An operator's console has a sloping screen case, open at the back by 506 mm up the slope and 584 mm across. The panel that closes it also holds the panel PC: 6.5 kg, with four M4 threads on 100 x 100 mm, centred 298 mm above the opening's lower edge and midway across. The PC's rear housing touches the panel over 200 mm up the slope and 240 mm across, and gives off 60 W. The console stands in a dusty cutting hall. Make 40 a year.

The panel closes the case, carries the PC and lets its heat out. A flat sheet of 2 mm DC01, laser-cut to 505 x 583 mm, fills the opening and is welded in, which also stiffens the case. A sheet of the opening's full 506 x 584 mm would have no play, and would jam in a case that is folded a few tenths small. The smaller one leaves 0.5 mm a side for the weld to close.

Four 4.5 mm holes on 100 x 100 take the PC's screws from behind, so the PC can be removed without opening the case. Its 6.5 kg is 64 N, about 16 N a screw.

The vents are ten slots, 200 x 7 mm, in two groups of five. They lie beside the PC's housing, which reaches 120 mm from the middle; the nearest slot begins at 134. Together they open about 139 cm². Running up the slope, they let warm air leave at their upper ends and cooler air enter below. They have no filter, so dust can get in and the case needs blowing out.

The part in CadQuery (millimetres):

```python
"""Screen back. x runs up the slope from the case's outer lower face, 2 below the opening's lower edge; y runs across from the middle, and z from the panel's outer face into the case."""

import cadquery as cq

CLEAR = {3: 3.4, 4: 4.5, 5: 5.5, 6: 6.6, 8: 9, 10: 11, 12: 13.5, 20: 22}
SHEET = 2


def row(count, pitch, middle=0):
    return [middle + (k - (count - 1) / 2) * pitch for k in range(count)]


CONSOLE_W = 580
SCREEN_CASE = (510, 95)
SCREEN_U = 300
BACK_PLAY = 0.5  # a side, in the case's opening; the weld closes it
VESA_100 = [(x, y) for x in (-50, 50) for y in (-50, 50)]


back = (
    cq.Workplane("XY")
    .box(
        SCREEN_CASE[0] - 2 * SHEET - 2 * BACK_PLAY,
        CONSOLE_W + 2 * SHEET - 2 * BACK_PLAY,
        SHEET,
        centered=(False, True, False),
    )
    .translate((SHEET + BACK_PLAY, 0, 0))
    .edges("|Z")
    .fillet(2)
)
back = (
    back.faces(">Z")
    .workplane(origin=(SCREEN_U, 0, 0))
    .pushPoints(VESA_100)
    .hole(CLEAR[4])
)
back = (
    back.faces(">Z")
    .workplane(origin=(SCREEN_U, 0, 0))
    .pushPoints([(0, y) for y in row(5, 16, -170) + row(5, 16, 170)])
    .slot2D(200, 7)
    .cutThruAll()
)

result = back
```
